- Job: carries a small toy motor's torque into the first, right-angle gear stage, at 3:1.
- Datum: the motor's front face, measured along the shaft. A 6.15 mm nose reaches to 1.6 mm; the knurled 2.0 mm steel shaft ends at 8.5 mm.
- Driven gear: a 24-tooth crown, module 0.5, its axis square to the shaft at 13 mm. Its teeth lie between 6.35 and 7.2 mm and come within 1.6 mm of the shaft's axis. Its disc begins at 6.1 mm, 2.8 mm to the side of that axis.
- Room: 6.8 mm across, and to 9.9 mm along the shaft, where other teeth turn.
- Duty: 4,300 rpm free, 3.5 mN·m at stall, both directions, lightly greased.
- Quantity: 120,000 a year.

A 3:1 ratio on 24 teeth calls for 8 teeth. At module 0.5 a standard root would have a radius of 1.375 mm, leaving only 0.375 mm of plastic over the shaft. I shift the profile outward and set the root radius at 1.5 mm, which leaves a 0.5 mm wall.

That is still too thin to press on safely, so the two jobs are separated. The toothed 2.8 mm has a 2.0 mm bore that does not grip. A plain hub 3.2 mm long and about 5.3 mm across is bored 1.97 mm, and holds the shaft.

The hub faces the motor. With the pinion set between 2.2 and 8.2 mm, the hub ends 0.7 mm short of the crown's disc, while the teeth cover the crown's full tooth width. A lead-in at the hub's end starts the press.

Moulded acetal suits fast, lightly greased teeth and forms the whole piece in one shot.

The part in build123d (millimetres):

```python
"""Motor pinion. Z = 0 is its toothed end, 8.2 mm from the motor's front face; +Z runs toward the motor."""

import math
from functools import cache
from build123d import *

DRAFT = 0.6
SHUT_LEAN = 3.5  # for notched pieces; the pinion has no notches, and does not use it
MODULE = 0.5
BACKLASH = 0.09
ROOT_ROUND = 0.12
MOTOR_TEETH = 8
MOTOR_SHIFT = 0.45
MOTOR_ROOT_R = 1.5
MOTOR_TIP_R = 2.6
PINION_L = 6
PINION_HUB_L = 3.2
PINION_GRIP = 0.03
SHAFT_D = 2
Z = Vector(0, 0, 1)
SLOPE, SHUT_SLOPE = (math.tan(math.radians(angle)) for angle in (DRAFT, SHUT_LEAN))


def post(at, way, r, start, end, draft=1):
    """A round post or hole along way, of radius r at start; it widens toward end by draft times the usual draft."""
    plane = Plane(Vector(at) + way * start, z_dir=way * (end - start))
    length = abs(end - start)
    return Solid.make_cone(r, r + draft * SLOPE * length, length, plane) if draft else Solid.make_cylinder(r, length, plane)


def bore(at, way, r, start, end, draft=0, lead=0.3):
    """A hole with a lead-in at start."""
    mouth = Plane(Vector(at) + way * (start - math.copysign(0.05, end - start)), z_dir=way * (end - start))
    return post(at, way, r, start, end, draft) + Solid.make_cone(r + lead + 0.05, r - 0.1, lead + 0.15, mouth)


def half_tooth(teeth, shift, r):
    """Half the angle that a 20 degree involute tooth takes at radius r."""
    pressure = math.radians(20)
    involute = lambda a: math.tan(a) - a
    thickness = MODULE * (math.pi / 2 + 2 * shift * math.tan(pressure)) - BACKLASH
    return thickness / (MODULE * teeth) + involute(pressure) - involute(math.acos(min(MODULE * teeth / 2 * math.cos(pressure) / r, 1)))


def toothed(teeth, shift, z0, z1, addendum=0.95, radii=None):
    """Involute teeth with round roots; radii: of root and tip, if they are not the usual ones."""
    pitch = MODULE * teeth / 2
    root, tip = radii or (pitch + MODULE * (shift - 1.25), pitch + MODULE * (shift + addendum))
    foot = root + ROOT_ROUND
    start = max(foot, pitch * math.cos(math.radians(20)))
    point = lambda r, a: Vector(r * math.cos(a), r * math.sin(a), z0)
    step, edges = 2 * math.pi / teeth, []
    for k in range(teeth):
        flank = lambda r, s, on=0: point(r, (k + on) * step + s * half_tooth(teeth, shift, r))
        for s in (-1, 1):
            edges.append(Edge.make_three_point_arc(*(flank(r, s) for r in (start, (start + tip) / 2, tip))))
            if start > foot:
                edges.append(Edge.make_line(flank(foot, s), flank(start, s)))
        edges += [Edge.make_line(flank(tip, -1), flank(tip, 1)), Edge.make_three_point_arc(flank(foot, 1), point(root, (k + 0.5) * step), flank(foot, -1, 1))]
    return Solid.extrude(Face(Wire(edges)), Z * (z1 - z0))


@cache
def make_motor_pinion():
    teeth_end = PINION_L - PINION_HUB_L
    with BuildPart() as pinion:
        add(toothed(MOTOR_TEETH, MOTOR_SHIFT, 0, teeth_end, radii=(MOTOR_ROOT_R, MOTOR_TIP_R)))
        add(post((0, 0, 0), Z, MOTOR_TIP_R + 0.05, teeth_end, PINION_L))
        add([bore((0, 0, 0), Z, (SHAFT_D - PINION_GRIP) / 2, PINION_L, 0), post((0, 0, 0), Z, SHAFT_D / 2, 0, teeth_end, 0)], mode=Mode.SUBTRACT)
    return pinion.part


result = make_motor_pinion()
```
